Welding glasses of 90 g rest on the wearer's nose through this part, all day, against sweaty skin.

Datum: midpoint between two pegs on the rear edge of the frame, x sideways, y rearward, z up.

- The pegs stand at x ±13.3 and point rearward. Each is 3.8 x 1.7 mm and 6 mm long, with a barb of 0.15 mm on each side, 2.5 mm from its end.
- It goes on by hand and must not drop off; no glue.
- The frame's notch is 34 mm wide at y 0 and widens rearward.
- A filter cartridge ahead of the part is changed by tilting its top rearward by 14 degrees, about a line at y -1.2, z 2.1. The part stays on and must keep clear.
- It carries up to 0.9 N in wear, and should suit noses of different widths.
- 100,000 a year.

A soft saddle that gives with the nose and grips its pegs by stretch can be one piece of TPU. It is injection moulded in two plates, with the sockets along the pull.

The sockets are 3.4 x 1.3 mm, 0.4 mm under the pegs each way, so the rubber closes behind the barbs. They are 6.5 mm deep for 6 mm pegs. Round feet of 5.6 mm surround them and make the part 32.2 mm wide, which leaves 0.9 mm a side in the notch.

Between the feet a band 2.6 mm thick, thinning rearward with the draft, arches about 18 mm up over the nose with a 7 mm centre-line radius. Its front edge leans back, to about 8 mm behind the pegs' root at the crown. The tilted cartridge reaches only about 3 mm there. The rear edges, which touch skin, are rounded by 0.7 mm.

The model, in CadQuery:

```python
"""Nose rest."""

from math import hypot, radians, sqrt, tan
import cadquery as cq

DRAFT = 1
SLOPE = tan(radians(DRAFT))
PEG_X = 13.3
PEG_W = 3.8
PEG_T = 1.7
PEG_L = 6
FOOT_R, NOSE_END_R = 2.8, 4
NOSE_RISE, NOSE_R, NOSE_T = 18, 7, 2.6
PEG_GRIP = 0.4  # the sockets stretch by this
NOSE_FRONT = [(0, -4), (0, 4), (10, 22)]
NOSE_REAR = [(13.5, 22), (13, 10), (16.5, 2), (16.5, -4)]

TOP = NOSE_RISE + NOSE_R
LEG = hypot(PEG_X, TOP)


def leg_point(side, along, out):
    """A point up a leg from its foot, and out from its middle line."""
    x = PEG_X + (out * TOP - along * PEG_X) / LEG
    return side * x, (along * TOP + out * PEG_X) / LEG


def band(y):
    """The upright outline at y, thinned by the draft."""
    thin = y * SLOPE
    half = NOSE_T / 2 - thin
    foot = FOOT_R - thin
    blend = 4 + thin
    bend = LEG - NOSE_R * TOP / PEG_X
    out = half + blend
    start = sqrt((foot + blend) ** 2 - out**2)
    k = foot / (foot + blend)
    return (
        cq.Workplane("XZ", origin=(0, y, 0))
        .moveTo(*leg_point(1, start, half))
        .lineTo(*leg_point(1, bend, half))
        .tangentArcPoint(leg_point(-1, bend, half), relative=False)
        .lineTo(*leg_point(-1, start, half))
        .tangentArcPoint(leg_point(-1, k * start, k * out), relative=False)
        .tangentArcPoint(leg_point(-1, k * start, -k * out), relative=False)
        .tangentArcPoint(leg_point(-1, start, -half), relative=False)
        .lineTo(*leg_point(-1, bend, -half))
        .tangentArcPoint(leg_point(1, bend, -half), relative=False)
        .lineTo(*leg_point(1, start, -half))
        .tangentArcPoint(leg_point(1, k * start, -k * out), relative=False)
        .tangentArcPoint(leg_point(1, k * start, k * out), relative=False)
        .tangentArcPoint(leg_point(1, start, half), relative=False)
        .close()
        .val()
    )


side = (
    cq.Workplane("YZ", origin=(-20, 0, 0))
    .polyline(NOSE_FRONT + NOSE_REAR)
    .close()
    .extrude(40)
    .edges(cq.selectors.BoxSelector((-1, -1, 1), (1, 17, NOSE_RISE)))
    .fillet(8)
)
rest = cq.Workplane(
    obj=cq.Solid.makeLoft([band(0), band(NOSE_REAR[-1][0] + 1)], True)
).intersect(side)
rest = (
    rest.faces()
    .filter(lambda f: f.normalAt().y > 0.3)
    .edges("not |X")
    .fillet(0.7)
)

# the feet end round
ends = (
    cq.Workplane("XY")
    .box(2 * (PEG_X + FOOT_R) + 0.2, 2 * NOSE_REAR[-1][0] + 0.4, 80)
    .edges("|Z")
    .fillet(NOSE_END_R)
)
rest = rest.intersect(ends)

# sockets
socket = (
    cq.Sketch()
    .push([(PEG_X, 0), (-PEG_X, 0)])
    .rect(PEG_W - PEG_GRIP, PEG_T - PEG_GRIP)
    .reset()
    .vertices()
    .fillet(0.4)
    .reset()
)
sockets = cq.Workplane("XZ").placeSketch(socket).extrude(-PEG_L - 0.5, taper=DRAFT)

result = rest.cut(sockets)
```
